Job: hold the pivots of three gripping fingers in front of a stepper motor, in a tomato picker's hand. One per machine, ten machines a year.

The motor's front face is zero. It is 42 mm square, with a 22 mm pilot 2 mm high and four M3 threads on a 31 mm square. The fingers stand at 120° to each other, one of them square to a side of the motor.

Each finger turns on a 3 mm pin, 31 mm from the axis and 19 mm up, lying tangentially. Its lever is 6 mm thick, reaches 4 mm below the pin, and swings 26° outward and 11° inward. The finger's soft part starts 11 mm beyond the pin. A sliding piece works inside a radius of 20 mm, from 12 mm up. Under it hangs its nut, on the motor's 8 mm lead screw: 22 mm across down to 8.5 mm, and 10.2 mm across down to 2 mm.

Each pin takes up to 40 N toward the motor and 10 N outward. Fruit juice and damp get everywhere.

The three pivots must agree with each other and with the motor's axis, so I mill disc and posts from one block of 6061. The pin holes are reamed across the posts in a jig.

A 4 mm disc of 54 mm sits on the motor, centred by a 22 mm hole on its pilot, with four 3.4 mm screw holes. Under each post it runs out in an arm 14 mm wide. Forty newtons, some 10 mm beyond the motor's edge, and the 10 N outward, 17 mm up, bend that arm with 15 MPa.

The posts are 10 x 14 mm and 24 high, 5 above the pin. They start at a radius of 26, clear of the sliding piece. A slot of 6.2 mm guides the lever with 0.1 a side and leaves cheeks of 3.9. It goes 8 mm below the pin, so the lever keeps about 3 mm of room even at the end of its swing.

The pins are bonded in 3.03 mm holes. Tumbling breaks the edges, and anodising resists the juice.

CAD program (OpenSCAD, mm):

```openscad
// Palm.
// A disc on the grip motor, with a forked post for each finger.

$fn = 180;

NEMA_HOLES = 31;
NEMA_PILOT = 22;
PIVOT_R = 31;
PIVOT_Z = 19;
PIN_SEAT = 3.03;
FORK_GAP = 6.2;
FORK_DEPTH = 8;
PALM_T = 4;
PALM_D = 54;
POST_W = 14;
POST_L = 10;
CLEAR_M3 = 3.4;
FILLET_R = 3.5;

FINGERS = [90, 210, 330];
top = PIVOT_Z + POST_L / 2;
eps = 0.01;

module at_fingers() {
    for (a = FINGERS) rotate([0, 0, a]) children();
}

module plate_outline() {
    // Rounds the inner corners between disc and arms
    offset(r = -FILLET_R) offset(delta = FILLET_R) union() {
        circle(d = PALM_D);
        at_fingers()
            translate([0, -POST_W / 2])
                square([PIVOT_R + POST_L / 2, POST_W]);
    }
}

module post() {
    translate([PIVOT_R - POST_L / 2, -POST_W / 2, 0])
        cube([POST_L, POST_W, top]);
}

module fork_slot() {
    translate([PIVOT_R - POST_L, -FORK_GAP / 2, PIVOT_Z - FORK_DEPTH])
        cube([2 * POST_L, FORK_GAP, top - PIVOT_Z + FORK_DEPTH + eps]);
}

// Across the flanks of a finger's post
module pin_hole() {
    translate([PIVOT_R, 0, PIVOT_Z])
        rotate([90, 0, 0])
            cylinder(d = PIN_SEAT, h = POST_W + 2 * eps, center = true);
}

module motor_holes() {
    translate([0, 0, -eps])
        cylinder(d = NEMA_PILOT, h = PALM_T + 2 * eps);
    for (sx = [-1, 1], sy = [-1, 1])
        translate([sx * NEMA_HOLES / 2, sy * NEMA_HOLES / 2, -eps])
            cylinder(d = CLEAR_M3, h = PALM_T + 2 * eps);
}

module palm() {
    difference() {
        union() {
            linear_extrude(height = PALM_T) plate_outline();
            at_fingers() post();
        }
        at_fingers() {
            fork_slot();
            pin_hole();
        }
        motor_holes();
    }
}

palm();
```
